Hold down the 13 kg starter battery of a mower that works on 45 degree slopes, 60 a year. The battery is 207 mm long, 175 mm wide and 190 mm high, with a 5 mm chamfer round its top; from the centre of its top, M8 rods rise from the shelf 108 mm to either side lengthwise, just clear of its ends. Its terminals stand at 70 mm lengthwise and 55 mm across, and a fuse block on one of them comes to within 33 mm of the long centreline. Nothing but this part keeps the battery from sliding out across its width.

The rods already stop the battery lengthwise, so the strap has to press down and block the two long sides. A cross does both in one piece. Its long arms reach the rods through 9 mm holes, and its short arms fold down over the sides as claws.

All arms are 40 mm wide, which leaves 13 mm to the fuse block. The claws reach 32 mm below the battery's top, with 0.3 mm play on each side. On a 45 degree bank the battery leans on one claw with 13 × 9.81 × 0.71 = 90 N. Even at the claw's tip, that is 2.9 N m on a 40 × 3 mm section, or 48 MPa. So 3 mm DC01 is enough, laser-cut and folded twice with no welding, and zinc-plated because it sits beside a battery.

The model, in CadQuery:

```python
"""Battery strap."""

import cadquery as cq

CLEAR = {3: 3.4, 4: 4.5, 5: 5.5, 6: 6.6, 8: 9, 10: 11, 12: 13.5, 14: 15.5, 16: 17.5, 20: 22}  # clearance holes
COVER_T = 3  # lids, covers and straps
BATTERY = (207, 175, 190)

TIE_ROD_X = BATTERY[0] / 2 + 4.5


def make_battery_strap():
    """A cross: two tie rods draw it down, and two claws keep the battery from sliding out.
    The origin is the middle of the battery's underside; x runs along its length, z up."""
    a, b, h, w = TIE_ROD_X + 14, BATTERY[1] / 2 + COVER_T + 0.3, BATTERY[2] + COVER_T, 20
    r = 3  # inside bend radius
    low = cq.Workplane("XY", origin=(0, 0, h - 35))
    inside = (
        low.box(2 * w, 2 * (b - COVER_T), 35 - COVER_T, centered=(True, True, False))
        .edges("|X and >Z")
        .fillet(r)
    )
    claws = (
        low.box(2 * w, 2 * b, 35, centered=(True, True, False))
        .edges("|X and >Z")
        .fillet(r + COVER_T)
        .cut(inside)
    )
    arms = (
        cq.Workplane("XY", origin=(0, 0, h - COVER_T))
        .rect(2 * a, 2 * w)
        .pushPoints([(-TIE_ROD_X, 0), (TIE_ROD_X, 0)])
        .circle(CLEAR[8] / 2)
        .extrude(COVER_T)
    )
    return claws.union(arms)


result = make_battery_strap()
```
